A tendon bends the middle finger of a small robot hand and a rubber band straightens it; both end in the fingertip, whose right half is to be designed. The left half closes on it in the middle plane. From the centre of the last joint, with y toward the end of the finger and x toward the pad, the tendon passes at x = 2.9 and the band at -2.9. The tendon's spliced eye pulls with up to 48 N, the band with 3.8 N, and together they need 2.4 mm of width. The tip turns by 90° in the neighbouring link's 7.2 mm bore, 3.7 mm deep from the middle plane, with its tongue in a gap of 3.7 mm. A 2.4 mm coil spring lies along the axis. The tip should reach no more than 20 mm from the joint, and it carries 40 g on its pad. 1,000 a year, indoors, in humidity of up to 90%.

Both line ends share one bollard, 2.6 mm thick, at x = 1.4, y = 14.3. It goes on as a 1.94 mm peg into the left half, which helps to carry it once the peg's play is taken up. Until then the root bears 48 x 1.2 = 58 N mm, or 33 MPa. That is high for damp PA6, so it needs a proof load. The end of this tip is flat, with edges rounded to 1 mm, and a 2.8 mm web ties the bollard's root to the end wall.

At the joint I use a 7 mm trunnion, 3.6 high, with a 2.8 mm bore for the spring, and half a tongue, 1.7 mm thick. The tendon runs between a hub of 2.4 mm radius and a 2.6 mm post. The post stands whole on this half, so no seam lies under the tendon there. The hub is parted in the middle plane, right under the tendon, so its edges must be free of flash.

A snap hook 2.8 mm wide at y = 9.8 holds the left half. Its barb is formed through a window in the side wall, and the half leaves a two-plate mould.

The part in CadQuery (millimetres):

```python
"""Square fingertip right."""

import math
import cadquery as cq

DRAFT, SLIGHT = 1, 0.6  # degrees, on walls and on ribs, lanes and pins
TONGUE_R, TONGUE_T, SHOULDER = 4.6, 1.7, 4.9
TRUNNION_D, TRUNNION_TOP = 7, 3.6
HUB_R, CORD_ARM, CORD_WAY = 2.4, 2.9, 1.3
TIP_BOLLARD_X, TIP_BOLLARD_D, EYE_ROOM_D, EYE_ROOM_W = 1.4, 2.6, 4.4, 2.4  # the tip's peg holds tendon and return band
BAND_WAY = 1.8
BEAK_D, BEAK = 2.6, (2.1, 4.75)  # post for the tendon
SPINE = 4.7
BRAKE_SPRING_D = 2.4
LINK_WALL, SIDE_WALL, PEG_D, PEG_L, PEG_BOSS_D, PEG_PLAY = 1.2, 1.6, 2, 3, 3.8, 0.06
SNAP_T, SNAP_BARB, SNAP_CATCH, SNAP_NOSE, SNAP_RIB, LINK_HOOK_W = 1, 0.5, 2.4, 1.6, 1.2, 2.8
HALF, BACK, PAD, CORNER = 6.3, 4.8, 5.8, 3
LENGTH, PEG_Y, HOOK_Y = 17.5, 14.3, 9.8


def span(x0, x1, y0, y1, start, end):
    return cq.Workplane("XY", origin=(x0, y0, start)).box(x1 - x0, y1 - y0, end - start, centered=False)


def disc(d, place, start, end):
    return cq.Workplane("XY", origin=(*place, start)).circle(d / 2).extrude(end - start)


def peg(d, length, place, top):
    """A peg that hangs from z = top, with its lead-in."""
    return disc(d, place, top - length, top).faces("<Z").edges().chamfer(0.3)


def link_bar(half, back, pad, corner):
    lean = half * math.sin(math.radians(DRAFT))
    return (
        cq.Workplane("XZ", origin=(0, LENGTH + 10, 0))
        .polyline([(-back, 0), (pad, 0), (pad - lean, half), (lean - back, half)])
        .close()
        .extrude(LENGTH + 10)
        .edges("|Y and >Z")
        .fillet(corner)
    )


def link_outline():
    """Seen from the side: shoulder and square end."""
    pad, back = PAD + 1, -BACK - 1
    return (
        cq.Workplane("XY")
        .polyline([(back, SHOULDER), (SHOULDER - 0.2, SHOULDER), (pad, pad + 0.2), (pad, LENGTH), (back, LENGTH)])
        .close()
    )


# The outside of the half link, with its tongue and trunnion.
skin = link_outline().extrude(HALF + 1, taper=DRAFT).intersect(link_bar(HALF, BACK, PAD, CORNER))
skin = skin.faces(">Y").edges("not <Z").fillet(1)
tongue = (
    cq.Workplane("XY")
    .moveTo(-TONGUE_R, SHOULDER + 1)
    .lineTo(-TONGUE_R, 0)
    .threePointArc((0, -TONGUE_R), (TONGUE_R, 0))
    .lineTo(TONGUE_R, SHOULDER + 1)
    .close()
    .extrude(TONGUE_T)
)
trunnion = disc(TRUNNION_D, (0, 0), 0, TRUNNION_TOP).faces(">Z").edges().chamfer(0.3)
skin = skin.union(tongue).union(trunnion)

# The pockets narrow upward, so the rib, the web and the bosses between them widen.
bollard = (TIP_BOLLARD_X, PEG_Y)
room_top = HALF - SIDE_WALL + 1
widening = room_top * math.tan(math.radians(SLIGHT))
rib = (
    cq.Workplane("YZ")
    .polyline([
        (HOOK_Y, 0),
        (HOOK_Y + SNAP_RIB, 0),
        (HOOK_Y + SNAP_RIB + widening, room_top),
        (HOOK_Y - widening, room_top),
    ])
    .close()
    .extrude(9, both=True)
)
# a web ties the bollard's boss to the end wall
web = (
    cq.Workplane("XZ", origin=(TIP_BOLLARD_X, LENGTH, 0))
    .polyline([(-1.4, 0), (1.4, 0), (1.4 + widening, room_top), (-1.4 - widening, room_top)])
    .close()
    .extrude(LENGTH - PEG_Y)
)
room = (
    link_outline()
    .offset2D(-LINK_WALL, "intersection")
    .extrude(room_top, taper=SLIGHT)
    .intersect(link_bar(HALF - SIDE_WALL, BACK - LINK_WALL, PAD - LINK_WALL, CORNER - LINK_WALL))
    .cut(rib)
    .cut(web)
)
for d, place in ((PEG_BOSS_D, bollard), (BEAK_D + 1.4, BEAK)):
    boss = cq.Solid.makeCone(d / 2, d / 2 + widening, room_top, cq.Vector(*place, 0))
    room = room.cut(cq.Workplane(obj=boss))

# The tendon passes between hub and beak, the return band behind the hub.
ways_end = HOOK_Y + SNAP_RIB + 0.2
cord_ways = (
    span(-6, 7, -6, SHOULDER, 0, CORD_WAY / 2)
    .union(span(CORD_ARM - CORD_WAY / 2, CORD_ARM + CORD_WAY / 2, 0, ways_end, 0, CORD_WAY / 2))
    .union(disc(BEAK_D + 2 * CORD_WAY, BEAK, 0, CORD_WAY / 2))
    .cut(disc(2 * HUB_R, (0, 0), 0, CORD_WAY / 2))
)
half = (
    skin.cut(room)
    .cut(cord_ways)
    .cut(span(-CORD_ARM - CORD_WAY / 2, CORD_WAY / 2 - CORD_ARM, SHOULDER - 0.1, ways_end, 0, BAND_WAY / 2))
    .cut(disc(BRAKE_SPRING_D + 0.4, (0, 0), 0, TRUNNION_TOP))
)

# The post is whole on the right half, so that it has no seam under the tendon.
half = half.union(peg(BEAK_D, CORD_WAY + 0.35, BEAK, CORD_WAY / 2))

# In a tip the peg's root is a bollard, and the boss of the other half shuts the eyes in.
sunk = EYE_ROOM_W / 2
half = (
    half.cut(disc(EYE_ROOM_D, bollard, 0, sunk))
    .union(disc(TIP_BOLLARD_D, bollard, 0.05 - sunk, sunk))
    .union(peg(PEG_D - PEG_PLAY, PEG_L, bollard, 0))
)

# The hook hangs from the side wall. Its barb points to +y and catches at z = -SNAP_CATCH.
nose = SNAP_CATCH + SNAP_NOSE
hook_back, hook_front = HOOK_Y - SNAP_T - 0.15, HOOK_Y + SNAP_BARB + 0.08
ramp = (
    cq.Workplane("YZ")
    .polyline([
        (HOOK_Y + SNAP_BARB + 0.2, -SNAP_CATCH),
        (HOOK_Y - 0.4, -nose),
        (HOOK_Y + SNAP_BARB + 0.2, -nose),
    ])
    .close()
    .extrude(LINK_HOOK_W, both=True)
)
hook = (
    cq.Workplane("YX", origin=(0, (hook_back + hook_front) / 2, SPINE + 0.1))
    .rect(hook_front - hook_back, LINK_HOOK_W)
    .extrude(SPINE + 0.1 + nose, taper=SLIGHT)
    .cut(ramp)
)

# Where the mould reaches through the wall to a barb or to its rib; a pin in it frees the hook
window_back, window_front = HOOK_Y - 0.2, HOOK_Y + SNAP_RIB + 0.2
window = (
    cq.Workplane("YX", origin=(0, (window_back + window_front) / 2, HALF + 0.1))
    .rect(window_front - window_back, LINK_HOOK_W + 0.6)
    .extrude(HALF + 0.1 + SNAP_CATCH, taper=SLIGHT)
)

result = half.union(hook).cut(window)
```
